Behind the top of a robot's arm column lies a shallow box that must be closed against rain and carry an accessory socket; sizes are from the turret axis, y to the rear, z from the column's foot. The column's back wall spans y = 138 to 143 and ends at z = 695; its side walls, with faces at x = ±89 and ±94, end at y = 143 and z = 700; and a steel plate wraps round behind them with inner faces at x = ±94 and y = 187, inside corners of 10 mm radius, and its top at 700. The socket needs a 22.5 mm hole and a nut 27 mm across flats, and its lead enters through the rear plate at x = 55, z = 672, with bends of at least 17 mm radius. Twelve are needed a year.

The back wall stops 5 mm below its neighbours, so a 5 mm plate can rest on it and finish flush at z = 700. A tongue 178 mm wide and 5 mm deep lies on the wall's top edge between the side walls. Behind it the plate widens to 188 mm and fills the box as far as y = 187, with 10 mm corners to follow the wrapped plate. The tongue locates the lid for welding.

The socket's hole is at x = −40, y = 165. That is the middle of the 44 mm deep box, so the nut's corners clear both walls by 6 mm. It is also 95 mm to the side of the lead's entry, which leaves room for easy bends.

S235 welds to the steel around it, and the laser cuts outline and hole together.

The model, in CadQuery:

```python
"""Head lid. x and y are from the turret axis; z = 0 is the lid's underside, 695 above the column's foot."""

import cadquery as cq

PANEL_HOLE = 22.5
COLUMN_T = 5
WAIST_HALF = 94
COLUMN_BACK = 143
HEAD_T = 8
HEAD_BACK = 195
HEAD_BEND = 10

WINDER_SOCKET_AT = (-40, 165)

back = HEAD_BACK - HEAD_T
result = (
    cq.Workplane("XY")
    .polyline([
        (-WAIST_HALF + COLUMN_T, COLUMN_BACK - COLUMN_T),
        (WAIST_HALF - COLUMN_T, COLUMN_BACK - COLUMN_T),
        (WAIST_HALF - COLUMN_T, COLUMN_BACK),
        (WAIST_HALF, COLUMN_BACK),
        (WAIST_HALF, back),
        (-WAIST_HALF, back),
        (-WAIST_HALF, COLUMN_BACK),
        (-WAIST_HALF + COLUMN_T, COLUMN_BACK),
    ])
    .close()
    .extrude(COLUMN_T)
    .edges("|Z and >Y")
    .fillet(HEAD_BEND)
    .faces(">Z")
    .workplane(origin=(0, 0, 0))
    .pushPoints([WINDER_SOCKET_AT])
    .hole(PANEL_HOLE)
)
```
